This is the top of a low indoor stool, used for sitting and as a side table. It lies on a flat wooden frame 436 mm above the floor. Datum: centre of the underside, X along the stool, Y across.

- Frame top: outer corners at X ±153, Y ±155. Feet: outer corners at X ±210, Y ±155.
- Two 8 mm dowels stand 16 mm proud at X ±143, Y 0, and hold the seat firmly.
- Four 4 mm wood screws enter 16 mm at X ±80, Y ±141. They allow 1.5 mm of movement each way.
- Load: 1,220 N anywhere up to 40 mm from the edges, without tipping the stool.
- At least 60 mm of finger room beyond the frame at both X ends.
- Plan between 400 x 300 and 500 x 400 mm; at most 3.5 kg.
- Comfortable without a cushion; no fixings visible on top.
- Heated rooms, 35 to 60% humidity. 2,000 a year.

The dowels hold the seat at two places along X, so it is free to move only in Y, and the grain must run along X. I use ash, edge-glued from five 72 mm boards; an odd number keeps the glue lines off the dowels at Y 0, and the screws miss them too.

A length of 455 mm gives 75 mm of finger room at each end. A depth of 360 mm puts a load 40 mm from the edge at Y 140, inside the feet.

For comfort the top is hollowed 10 mm along X, in one arc that a router can follow. Thickness is 29 mm at the ends and 19 mm in the middle. The screws settle that: their holes are 17 mm deep, and at X 80 the wood is 20.2 mm thick, leaving 3.2 mm above. The mass is about 2.6 kg.

The panel is drilled and cut out from below, then turned over and held by its flat underside for the hollow. Top and bottom edges are rounded 2 mm for hands and lacquer.

CAD program (CadQuery, mm):

```python
"""Seat."""

import cadquery as cq

SEAT_L, SEAT_D, SEAT_T = 455, 360, 29
SADDLE = 10  # the middle lies so far below the ends
SEAT_CORNER_R, SEAT_EDGE_R = 3, 2
FOOT_Y = 141
DOWEL_D = 8
DOWEL_X = 143
BITE, TIP_ROOM = 16, 1  # length of a dowel or screw in the seat, and room beyond its end
SCREW_X = 80
PILOT_D = 2.8
SEAT_HOLE_DEPTH = BITE + TIP_ROOM
SCREW_XS, DOWEL_XS = (SCREW_X, -SCREW_X), (DOWEL_X, -DOWEL_X)
SCREW_SPOTS = [(x, y) for y in (-FOOT_Y, FOOT_Y) for x in SCREW_XS]
DOWEL_SPOTS = [(x, 0) for x in DOWEL_XS]

seat = (
    cq.Workplane("XZ")
    .moveTo(-SEAT_L / 2, 0)
    .lineTo(SEAT_L / 2, 0)
    .lineTo(SEAT_L / 2, SEAT_T)
    .threePointArc((0, SEAT_T - SADDLE), (-SEAT_L / 2, SEAT_T))
    .close()
    .extrude(SEAT_D / 2, both=True)
    .edges("|Z")
    .fillet(SEAT_CORNER_R)
    .faces("<Z or >Z")
    .edges()
    .fillet(SEAT_EDGE_R)
)

pilots = cq.Workplane("XY").pushPoints(SCREW_SPOTS).circle(PILOT_D / 2).extrude(SEAT_HOLE_DEPTH)
dowel_holes = cq.Workplane("XY").pushPoints(DOWEL_SPOTS).circle(DOWEL_D / 2).extrude(SEAT_HOLE_DEPTH)

result = seat.cut(pilots).cut(dowel_holes)
```
